In the pipette's head, twelve piston heads stand in one long channel of a moving bar. When the bar goes down, the seals drag on the pistons with 4 N in all, 0.33 N each, and would lift the heads off the channel's floor. I need something that keeps them down. Each millimetre of lift costs 1.77 µL, and I can spare 0.05 µL here.

The heads are 3.2 mm across and 1 mm high, at 9 mm pitch. Measured from the pistons' axes, the channel runs from 3.3 mm ahead, where it is open, to 2.1 mm behind. It is 102.8 mm long and 1.8 mm high. Once assembled, a fixed wall stands 3.5 mm ahead of the axes. The pistons are slid in from the front after this part is in place, and labs take them out again for cleaning. We build 5,000 pipettes a year, with one bar in each.

There is only 0.8 mm between the heads and the channel's roof, and twelve loose springs would be slow to fit. So it is one strip of 0.15 mm spring steel with twelve fingers, stamped in a progressive die.

The strip is 102.6 × 4.9 mm and lies against the roof. The fixed wall keeps it from sliding out. Each finger bends down 15°, which puts its free tip 0.97 mm below the roof. The head's top is 0.8 mm below the roof, so the head lifts the tip and is pressed down from the start.

A finger is 2.8 mm wide and about 3.2 mm long. Under 0.33 N it gives F·L³/3EI = 0.02 mm, or 0.04 µL. At 12° the fingers would only touch the heads, and that lift would leave just 0.004 mm for all tolerances. One degree less bend would then leave a tip 0.055 mm short, which costs another 0.1 µL and misses the 0.05 µL.

At 15° the free tips stand 0.17 mm lower than the heads' tops and press with up to 2.3 N each. Even half of that, should the strip itself give, is well over the 0.33 N of drag, so the heads stay on the floor. One degree less bend still leaves 0.11 mm to press with. The full 2.3 N takes the steel to about 700 MPa, so it is full-hard 301, which yields at about 965 MPa.

The fingers are rooted at the front and slope down toward the back. A head pushed in from the front therefore slides under the slope and lifts the finger; rooted at the back, the tips would stand in its way. The metal between the fingers reaches back along the roof and keeps the strip from tipping. The bends have a 0.8 mm inside radius, five times the thickness, so the hard strip doesn't crack.

The model, in CadQuery:

```python
"""Spring clip."""

import math

import cadquery as cq


def row(count, pitch):
    return [pitch * (i - (count - 1) / 2) for i in range(count)]


CHANNELS, PITCH = 12, 9  # one row of a 96-well plate
CHANNEL_X = row(CHANNELS, PITCH)
CLIP_T, CLIP_HALF, CLIP_FRONT, CLIP_BACK, CLIP_ROOT, FINGER_W, FINGER_SLIT = 0.15, 51.3, -3.1, 1.8, -1.9, 2.8, 0.4
FINGER_R, FINGER_ANGLE, FINGER_L = 0.8, 15, 3.05  # full-hard 301, drawn free: the piston heads lift the tips by 0.17


def bend(radius, angle):
    a = math.radians(angle)
    return (CLIP_ROOT + radius * math.sin(a), -FINGER_R + radius * math.cos(a))


finger = (
    cq.Workplane("YZ")
    .moveTo(CLIP_FRONT, 0)
    .lineTo(CLIP_ROOT, 0)
    .threePointArc(bend(FINGER_R, FINGER_ANGLE / 2), bend(FINGER_R, FINGER_ANGLE))
    .polarLine(FINGER_L, -FINGER_ANGLE)
    .polarLine(CLIP_T, 90 - FINGER_ANGLE)
    .polarLine(FINGER_L, 180 - FINGER_ANGLE)
    .threePointArc(bend(FINGER_R + CLIP_T, FINGER_ANGLE / 2), (CLIP_ROOT, CLIP_T))
    .lineTo(CLIP_FRONT, CLIP_T)
    .close()
    .extrude(FINGER_W / 2, both=True)
)

slots = (
    cq.Workplane("XY")
    .pushPoints([(x, CLIP_ROOT - 0.2) for x in CHANNEL_X])
    .box(FINGER_W + 2 * FINGER_SLIT, 6, CLIP_T, centered=(True, False, False))
)
clip = (
    cq.Workplane("XY", origin=(0, CLIP_FRONT, 0))
    .box(2 * CLIP_HALF, CLIP_BACK - CLIP_FRONT, CLIP_T, centered=(True, False, False))
    .cut(slots)
)
for x in CHANNEL_X:
    clip = clip.union(finger.translate((x, 0, 0)))

result = clip
```
